Fixed half of the folding joint in a drone's arm. The outer arm swings down 88° by hand.

Datum: centre of the joint face, x outward, z up.

- Inboard: carbon tube, 50 mm outside, 46 inside, along x. Cables need a 42 mm way through.
- Hinge: 6 mm pin along y at x = 0, z = −32.5, through the other half's tongue, 22 mm wide over its bush flanges.
- Locking lever: its cheeks, 25.4 mm apart, straddle this part and turn on two screws at (−7, 38) with 8 mm shoulders and M6 threads.
- A 6 mm tie bolt with a 7 mm thick eye lies along x at z = 36, in the middle. It pulls with 1,000 N and lifts out upward.
- A 4 mm spring catch in one cheek, on either side, enters at (−21, 38). It must retract by itself as the lever shuts.
- Thrust: 580 N upward, 460 mm outboard.
- Dust and spray; 600 a year.

Thrust gives 580 × 0.46 = 267 N m. It presses the faces together at the top and pulls the pin with 267 / 0.0605 = 4.4 kN. That pull shapes the part.

I mill it from 6061-T6 and anodise it. The barrel is 56 mm across, with a 3 mm wall round the tube. The tube seat stops 12 mm behind the face, where the bore narrows to 42 mm for the cables.

The fork is 40 mm wide with a 22.2 mm slot. The slot is only 10 mm deep and ends short of the tube seat, so both lugs stand on one solid block. Each 8.9 mm lug bears on the pin with 2,200 / (8.9 × 6) = 41 MPa.

Two M4 screws across a sawn slit clamp the tube, and cross screws locate it. On top, a 7.5 mm slot lets the tie bolt drop in. The lever screws' shoulders seat 2 mm deep in the lugs, and ramps on both sides push the catch back.

CAD program (CadQuery, mm):

```python
"""Inner sleeve."""

import cadquery as cq

TUBE_D = 50
TUBE_PLAY = 0.06
SLEEVE_D, SLIT_W, SLIT_SAW_R, SLIT_SAW_Z = 56, 2, 25, -46
EAR_W, EAR_Z, PINCH_Z = 16, -36, -31.5
SLEEVE_L = 72
SLEEVE_FLOOR = 12
HINGE_WAY = 42
SLEEVE_SCREW, SLEEVE_PINCH, LUGS_L = 52, (56, 66), 26
FORK_DEPTH = 10  # the slot ends short of the tube's seat, so that the fork's lugs stand on one block and a closed barrel
PIVOT = (0, -32.5)
LEVER_PIVOT = (-7, 38)
PIVOT_D = 6
LUG_R = 7
FORK_GAP = 22.2
FORK_W = 40
FORK_ROOF = -22.2
LATCH_W = 25
LINK_GAP = 7.5
LEVER_TOP = 46
LEVER_PIN_D = 8
LEVER_PIN_SEAT = 2
CATCH = (-21, 38)
CATCH_D = 4
CATCH_RAMP = -14
CLEAR = {3: 3.4, 4: 4.5, 5: 5.5, 6: 6.6, 8: 8.4}


def outline(points):
    """A closed sketch; a third number on a point rounds that corner."""
    corners = [p[:2] for p in points]
    sketch = cq.Sketch().polygon(corners + corners[:1])
    for p in points:
        if len(p) > 2:
            corner = cq.selectors.NearestToPointSelector((p[0], p[1], 0))
            sketch = sketch.reset().vertices(corner).fillet(p[2])
    return sketch.reset()


def pad_y(points, width):
    """Extrudes an outline (x, z) along y, centred."""
    return cq.Workplane("XZ").placeSketch(outline(points)).extrude(width / 2, both=True)


def slot_x(x0, x1, width, z0, z1, r):
    """A block along x with rounded long edges."""
    return (
        cq.Workplane("XY", origin=((x0 + x1) / 2, 0, (z0 + z1) / 2))
        .box(x1 - x0, width, z1 - z0)
        .edges("|X")
        .fillet(r)
    )


def cross_hole(d, *points, reach=100):
    return cq.Workplane("XZ").pushPoints(list(points)).circle(d / 2).extrude(reach, both=True)


def sleeve_section(length, blend, *ribs):
    """The barrel along the arm, with ribs (width, height) blended into it."""
    body = cq.Workplane("YZ").circle(SLEEVE_D / 2).extrude(-length)
    for width, high in ribs:
        body = body.union(
            cq.Workplane("YZ").center(0, high / 2).rect(width, abs(high)).extrude(-length)
        )
    return (
        body.edges("|X")
        .filter(lambda e: 1 < abs(e.Center().z) < SLEEVE_D / 2)
        .fillet(blend)
    )


def sleeve_barrel():
    """The barrel with its clamp ear; the ear runs on as a low spine."""
    relief = pad_y(
        [
            (0, -32),
            (-LUGS_L, -32),
            (-LUGS_L, -SLEEVE_D / 2, 3.2),
            (-42, -SLEEVE_D / 2, 6.2),
            (-52, EAR_Z - 1),
            (0, EAR_Z - 1),
        ],
        2 * FORK_W,
    )
    heads = (
        cq.Workplane("XZ", origin=(0, EAR_W / 2, 0))
        .pushPoints([(-x, PINCH_Z) for x in SLEEVE_PINCH])
        .circle(7.5 / 2)
        .extrude(-10)
    )
    return sleeve_section(SLEEVE_L, 8.2, (EAR_W, EAR_Z)).cut(relief).cut(heads)


def sleeve_lugs():
    low, z = PIVOT[1], LEVER_PIVOT[1]
    lugs = sleeve_section(LUGS_L, 3.2, (LATCH_W, 50), (FORK_W, -50)).intersect(
        pad_y(
            [
                (0, low - LUG_R),
                (0, LEVER_TOP, 6),
                (-LUGS_L, LEVER_TOP, 3),
                (-LUGS_L, low - LUG_R, 5.5),
            ],
            2 * FORK_W,
        )
    )
    for s in (-1, 1):  # ramps that push the catch back as the lever shuts
        lugs = lugs.cut(
            cq.Workplane("YZ", origin=(-LUGS_L, 0, 0))
            .polyline(
                [
                    (s * LATCH_W / 2, z + 3.5),
                    (s * LATCH_W / 2, LEVER_TOP),
                    (s * (LATCH_W / 2 - 3.2), LEVER_TOP),
                ]
            )
            .close()
            .extrude(CATCH_RAMP + LUGS_L)
        )
    return lugs


def tube_seats():
    """The tube's bore and the hinge's way, each with a lead-in at its mouth."""
    tube_r, way_r = (TUBE_D + TUBE_PLAY) / 2, HINGE_WAY / 2
    return (
        cq.Workplane("XY")
        .polyline(
            [
                (-SLEEVE_L, 0),
                (-SLEEVE_L, tube_r + 0.6),
                (-SLEEVE_L + 0.6, tube_r),
                (-SLEEVE_FLOOR, tube_r),
                (-SLEEVE_FLOOR, way_r),
                (-0.6, way_r),
                (0, way_r + 0.6),
                (0, 0),
            ]
        )
        .close()
        .revolve(360, (0, 0, 0), (1, 0, 0))
    )


def pinch(body, stations, slit_from):
    """Two M4 screws across a sawn slit under a tube seat."""
    screws = [(x, PINCH_Z) for x in stations]
    clearance = cq.Workplane("XZ").pushPoints(screws).circle(CLEAR[4] / 2).extrude(-EAR_W)
    saw = (
        cq.Workplane("XZ")
        .center(slit_from, SLIT_SAW_Z)
        .circle(SLIT_SAW_R)
        .extrude(SLIT_W / 2, both=True)
    )
    slit = (
        cq.Workplane("XZ")
        .center(slit_from - 40, SLIT_SAW_Z + SLIT_SAW_R / 2)
        .rect(80, SLIT_SAW_R)
        .extrude(SLIT_W / 2, both=True)
    )
    return body.cut(cross_hole(4, *screws)).cut(clearance).cut(saw).cut(slit)


def make_inner_sleeve():
    (_, low), (x, z) = PIVOT, LEVER_PIVOT
    toe = pad_y(
        [
            (-1, low - LUG_R),
            (LUG_R, low - LUG_R, 6.9),
            (LUG_R, low + 4, 6),
            (0, low + LUG_R + 0.2, 3.05),
            (0, low + 12.5),
            (-1, low + 12.5),
        ],
        FORK_W,
    )
    sleeve = (
        sleeve_barrel()
        .union(sleeve_lugs())
        .union(toe)
        .cut(slot_x(-FORK_DEPTH, 10, FORK_GAP, -50, FORK_ROOF, 3.05))
        .cut(tube_seats())
    )
    sleeve = pinch(sleeve, [-x for x in SLEEVE_PINCH], -50)
    sleeve = (
        sleeve.cut(cross_hole(4, (-SLEEVE_SCREW, 0)))
        .cut(slot_x(-40, 40, LINK_GAP, SLEEVE_D / 2, 50, 3.05))
        .cut(cross_hole(PIVOT_D, PIVOT))
        .cut(cross_hole(6, LEVER_PIVOT))
    )
    for s in (-1, 1):  # the shoulders of the lever's screws bear in the lugs
        sleeve = sleeve.cut(
            cq.Workplane("XZ", origin=(0, s * LATCH_W / 2, 0))
            .moveTo(x, z)
            .circle(LEVER_PIN_D / 2)
            .extrude(s * LEVER_PIN_SEAT)
        )
    return sleeve.cut(cross_hole(CATCH_D + 0.3, CATCH))


result = make_inner_sleeve()
```
